This cover closes the encoder end of a small servo motor and carries its signal socket. Datum: the rear bracket's face is z = 0, the shaft is the axis, and Y points to the socket.

- Bracket: 59.3 mm square at its face, with fluted corners. Its round deck, 46 across and 4 high, centres the cover. The flutes stay open for M5 mounting bolts at (±24.7, ±24.7), heads 8.5 across, and their key.
- Fixing: M3 threads at (-16.4, 26.5) and its quarter turns.
- Tie screw heads at (16.6, 27) and its quarter turns, 5.5 across and 2.7 high. They must be out of a screwdriver's reach while the cover is on.
- Inside: a 44 mm board with its top at z = 12.6; wires up to z = 21.5.
- Socket: seat at Y = 32.1, centre X = 9.9, z = 12.4, turned 9.5° with its +X end rearward. Plate 23.8 x 18; foot 14.2 x 12.4 x 1.2, its centre 0.9 rearward; wires pass inward. It is glued down and sealed all round the foot.
- Seal: a 2 mm gasket, squeezed to 1.6. IP65, 90 °C.
- Depth up to 32 mm.
- 100,000 a year.

The cover needs a stiff, sealed shell with a side opening, so I mould it in PBT-GF30 V0 with most walls about 1.9 mm thick. The mould parts at the rim, and one slide forms the raised socket seat and the well beneath it.

Seven pockets surround the inner room. Four lead down to lugs 4.7 mm high for the cover's own screws. The other three end in guards over tie screw heads, with 2.8 mm of plastic above each recess. The socket seat covers the fourth head. The heads can be seen from the side, but no screwdriver fits a tie screw until the cover is off.

Feet beside the cover screws touch the bracket, while the rim stands 0.8 mm clear. With a rebate 0.8 mm deep, that holds the gasket at 1.6 mm however hard the screws are tightened. Four inner ribs at 45° centre the cover on the deck with about 0.1 mm of play. The cover ends 24.1 mm behind the bracket.

The model, in FreeCAD:

```python
"""Encoder cover. Here z = 0 is the motor's mounting face, so the rear bracket's face lies at z = 52.5."""

import math

import FreeCAD as App
import Part
from FreeCAD import Vector

FRAME = 60
BRACKET_REAR = 52.5
COVER_FRONT = 53.3
LENGTH = 76.6
FLUTE_R = 5
FLUTE_LIP = 0.8
DRAFT = 0.5
COVER_SCREW_AT = (-16.4, 26.5)
M3_CLEAR = 3.4
DECK_D = 46
COVER_HALF, COVER_FLUTE = 29.8, 19.6
POCKET_SIDE, POCKET_FLOOR, POCKET_R = 12, 22.6, 3
LUG_TOP, GUARD_TOP, COVER_EDGE_R, POCKET_EDGE_R, GUARD_EDGE_R = 57.2, 60, 0.7, 0.8, 0.5
COVER_WALL, COVER_RIB_W = 1.9, 1.3
CEILING_R, ROOM_ARM_R, ROOM_CORNER_R, RIB_ROOT_R = COVER_WALL / 2, 1.3, 3, 0.5  # the cover's inside corners
GASKET_ROOM = 1.6
GASKET_LIP = 0.85
DAIS_X, DAIS_TOP, DAIS_FOOT, DAIS_R = (-4.8, 23.8), 32.1, 30.2, 3
DAIS_KINK, DAIS_TAIL, DAIS_RAMP = 62.7, 21.6, -7.9
SIGNAL_AT, SIGNAL_TURN = (9.9, DAIS_TOP, 64.9), 9.5
SIGNAL_PLATE, SIGNAL_PLATE_R = (23.8, 18), 4.5
SIGNAL_RIM_W, SIGNAL_RIM_H, SIGNAL_RIM_GAP, SIGNAL_RIM_PLAY = 0.85, 0.6, 7.2, 0.25
WELL_X = 7.2
WELL_Y = (-5.4, 7.2)
WELL_R = 2
PLAIN_WASHER_D = 6


def four(x, y):
    """A point and its three quarter turns about the axis."""
    return [(x, y), (-y, x), (-x, -y), (y, -x)]


def all_round(corners):
    """The corners of one quarter, repeated for the whole section."""
    return [(*four(x, y)[turn], r) for turn in range(4) for x, y, r in corners]


def patch(x0, x1, y0, y1, radius=0):
    return [(x0, y0, radius), (x1, y0, radius), (x1, y1, radius), (x0, y1, radius)]


def centred(size, radius=0):
    return patch(-size[0] / 2, size[0] / 2, -size[1] / 2, size[1] / 2, radius)


def polygon(*points):
    return [(x, y, 0) for x, y in points]


def outline(corners, z=0, inset=0):
    """A closed wire at height z round counter-clockwise corners (x, y, radius), its sides moved inward by inset."""
    count = len(corners)
    points = [Vector(x, y, z) for x, y, r in corners]
    ways = [(points[(i + 1) % count] - points[i]).normalize() for i in range(count)]
    stops = []
    for i in range(count):
        u, v, r = ways[i - 1], ways[i], corners[i][2]
        corner = points[i] + Vector(-u.y - v.y, u.x + v.x, 0) * (inset / (1 + u.dot(v)))
        if r:
            r -= inset * math.copysign(1, u.cross(v).z)
            half = u.getAngle(v) / 2
            reach = r * math.tan(half)
            middle_of_arc = corner + (v - u).normalize() * (r / math.cos(half) - r)
            stops.append((corner - u * reach, middle_of_arc, corner + v * reach))
        else:
            stops.append((corner,))
    edges = []
    for i, stop in enumerate(stops):
        if len(stop) == 3:
            edges.append(Part.Arc(*stop).toShape())
        edges.append(Part.LineSegment(stop[-1], stops[(i + 1) % count][0]).toShape())
    return Part.Wire(edges)


def prism(corners, z0, z1):
    return Part.Face(outline(corners, z0)).extrude(Vector(0, 0, z1 - z0))


def drafted(corners, z0, z1, angle=DRAFT):
    """The outline extruded from z0 to z1, its walls leaning inward on the way (outward at a negative angle)."""
    inset = abs(z1 - z0) * math.tan(math.radians(angle))
    return Part.makeLoft([outline(corners, z0), outline(corners, z1, inset)], True, True)


def around(shape, angles=(0, 90, 180, 270)):
    return [shape.rotated(Vector(0, 0, 0), Vector(0, 0, 1), angle) for angle in angles]


def middle(edge):
    return edge.valueAt((edge.FirstParameter + edge.LastParameter) / 2)


def offsets(edge):
    """How far the middle of an edge lies from the two middle planes; the smaller comes first."""
    return sorted((abs(middle(edge).x), abs(middle(edge).y)))


def top_face(shape):
    return max(shape.Faces, key=lambda face: face.CenterOfMass.z)


def fluted(half, flute):
    """The motor's square section, with a flute at each corner for the mounting bolts."""
    return all_round([
        (half - FLUTE_LIP, -flute, 0),
        (half, FLUTE_LIP - flute, 0),
        (half, flute - FLUTE_LIP, 0),
        (half - FLUTE_LIP, flute, 0),
        (flute, flute, FLUTE_R),
    ])


turn = math.radians(SIGNAL_TURN)
SIGNAL_PLACE = App.Placement(
    Vector(*SIGNAL_AT),
    App.Rotation(
        Vector(-math.cos(turn), 0, -math.sin(turn)),
        Vector(-math.sin(turn), 0, math.cos(turn)),
        Vector(0, 1, 0),
        "ZXY",
    ),
)


def pocket(hand, top=FRAME):
    """A screw pocket beside a flute: hand -1 for the cover's own screws, 1 for the tie screws."""
    x0, x1 = sorted((hand * POCKET_SIDE, hand * (POCKET_FLOOR + 3)))
    inner = (hand * POCKET_SIDE, POCKET_FLOOR)
    return [(x, y, POCKET_R if (x, y) == inner else 0) for x, y, r in patch(x0, x1, POCKET_FLOOR, top)]


def guard_pockets(z0, z1, angle, top=FRAME):
    """The tie screws' pockets, but for the one under the socket."""
    return around(drafted(pocket(1, top), z0, z1, angle), (90, 180, 270))


def cross(inset, arm_r=0.6, corner_r=0):
    """The cover's section between its eight screw places, moved inward by inset; its corners behind the flutes are rounded, or else chamfered."""
    arm, floor, half = POCKET_SIDE - inset, POCKET_FLOOR - inset, COVER_HALF - inset
    if corner_r:
        corner = [(floor, floor, corner_r)]
    else:
        size = 2.9 - 0.58 * inset
        corner = [(floor, floor - size, 0), (floor - size, floor, 0)]
    return all_round(
        [(half, -arm, arm_r), (half, arm, arm_r), (floor, arm, POCKET_R + inset)]
        + corner
        + [(arm, floor, POCKET_R + inset)]
    )


def cover_room():
    """The inside of the cover, with the gasket's rebate and four ribs that centre it on the bracket's deck; its corners are rounded."""
    ceiling = LENGTH - COVER_WALL
    room = drafted(cross(COVER_WALL, ROOM_ARM_R, ROOM_CORNER_R), COVER_FRONT, ceiling)
    room = room.makeFillet(CEILING_R, top_face(room).Edges)
    rib = drafted(patch(DECK_D / 2 - 0.05, COVER_HALF, -COVER_RIB_W / 2, COVER_RIB_W / 2), ceiling, COVER_FRONT)
    room = room.cut(around(rib, (45, 135, 225, 315)))
    roots = []
    for edge in room.Edges:
        near, far = offsets(edge)
        z = middle(edge).z
        if far - near < COVER_RIB_W:
            if z > ceiling - 0.001 or (z > COVER_FRONT + 1 and math.hypot(near, far) > DECK_D / 2 + 1):
                roots.append(edge)
    room = room.makeFillet(RIB_ROOT_R, roots)
    return room.fuse(prism(cross(GASKET_LIP), COVER_FRONT, BRACKET_REAR + GASKET_ROOM)).removeSplitter()


def head_recesses():
    """Room for the tie screws' heads under the cover's guards."""
    recesses = guard_pockets(COVER_FRONT, LUG_TOP, 3, COVER_HALF + 5)
    recesses.append(drafted(pocket(1, DAIS_FOOT + 0.1), COVER_FRONT, LUG_TOP, 3))
    return recesses


def cover_well():
    """The way from the socket down to the inside of the cover."""
    well = drafted(patch(-WELL_X, WELL_X, *WELL_Y, WELL_R), 0, POCKET_FLOOR - COVER_WALL - 0.5 - DAIS_TOP)
    return well.transformed(SIGNAL_PLACE.toMatrix())


plan = [
    (DAIS_X[0], COVER_FRONT, DAIS_R),
    (DAIS_X[1], COVER_FRONT, DAIS_R),
    (DAIS_X[1], DAIS_KINK, 0),
    (DAIS_TAIL, LENGTH, 0),
    (DAIS_X[0], LENGTH, DAIS_R),
]
dais = prism(plan, 0, DAIS_TOP - COVER_HALF + COVER_WALL - 0.2)
dais = dais.transformed(App.Placement(Vector(0, DAIS_TOP, 0), App.Rotation(Vector(1, 0, 0), 90)).toMatrix())
cove = polygon(
    (COVER_FLUTE, 20),
    (FRAME, 20),
    (FRAME, DAIS_FOOT),
    (DAIS_X[1] + 0.5, DAIS_FOOT),
    (COVER_FLUTE + 1, DAIS_FOOT - 1),
    (COVER_FLUTE, DAIS_FOOT - 1.8),
)
dais = dais.cut(drafted(cove, COVER_FRONT, LENGTH, -DRAFT))
# rim round the socket
rim = prism(centred([size + 2 * SIGNAL_RIM_W + SIGNAL_RIM_PLAY for size in SIGNAL_PLATE], SIGNAL_PLATE_R + SIGNAL_RIM_W), 0, SIGNAL_RIM_H)
rim = rim.cut(prism(centred([size + SIGNAL_RIM_PLAY for size in SIGNAL_PLATE], SIGNAL_PLATE_R), 0, SIGNAL_RIM_H))
rim = rim.cut(Part.makeBox(SIGNAL_RIM_GAP, FRAME, SIGNAL_RIM_H, Vector(-SIGNAL_RIM_GAP / 2, -FRAME / 2, 0)))
dais = dais.fuse(rim.transformed(SIGNAL_PLACE.toMatrix())).removeSplitter()

cover = drafted(fluted(COVER_HALF, COVER_FLUTE), COVER_FRONT, LENGTH)
cover = cover.cut(around(drafted(pocket(-1), LUG_TOP, LENGTH, -DRAFT)))
cover = cover.cut(guard_pockets(GUARD_TOP, LENGTH, -DRAFT)).removeSplitter()
guards = [edge for edge in cover.Edges if abs(middle(edge).z - GUARD_TOP) < 0.1]
cover = cover.makeFillet(GUARD_EDGE_R, [
    edge for edge in guards
    if offsets(edge)[1] > COVER_HALF - 1
    or (offsets(edge)[0] > COVER_FLUTE - 1 and offsets(edge)[1] > POCKET_FLOOR + 0.2)
])
walls = [edge for edge in cover.Edges if GUARD_TOP + 1 < middle(edge).z < LENGTH - 1]
cover = cover.makeFillet(POCKET_EDGE_R, [
    edge for edge in walls
    if offsets(edge)[1] > COVER_HALF - 1 and offsets(edge)[0] < POCKET_SIDE + 1
])
cover = cover.makeFillet(COVER_EDGE_R, top_face(cover).Edges)
cover = cover.fuse(dais).removeSplitter()
ramp = polygon(
    (DAIS_RAMP, COVER_HALF - 1.2),
    (0, COVER_HALF - 1.2),
    (0, DAIS_FOOT + 0.1),
    (DAIS_X[0], DAIS_FOOT + 0.1),
    (DAIS_RAMP, COVER_HALF - 0.05),
)
cover = cover.fuse(drafted(ramp, COVER_FRONT, LENGTH)).removeSplitter()
cover = cover.cut(head_recesses())

# feet that limit the gasket's squeeze
foot = prism(polygon(
    (-COVER_FLUTE, POCKET_FLOOR + 1.4),
    (COVER_SCREW_AT[0] + 0.9, POCKET_FLOOR + 1.4),
    (COVER_SCREW_AT[0] + 0.9, COVER_HALF),
    (FLUTE_LIP - COVER_FLUTE, COVER_HALF),
    (-COVER_FLUTE, COVER_HALF - FLUTE_LIP),
), BRACKET_REAR, COVER_FRONT)
screw = Vector(*COVER_SCREW_AT, BRACKET_REAR)
boss = Part.makeCylinder((PLAIN_WASHER_D - 0.4) / 2, COVER_FRONT - BRACKET_REAR, screw)
boss = boss.rotated(screw, Vector(0, 0, 1), 180)  # keeps the seam inside the foot
foot = foot.fuse(boss).removeSplitter()
cover = cover.fuse(around(foot)).removeSplitter()

depth = LUG_TOP - BRACKET_REAR
hole = Part.makeCone(M3_CLEAR / 2, M3_CLEAR / 2 + depth * math.tan(math.radians(DRAFT)), depth, screw)
cover = cover.cut(around(hole))
cover = cover.cut([cover_room(), cover_well()]).removeSplitter()

result = cover
Part.show(result)
```
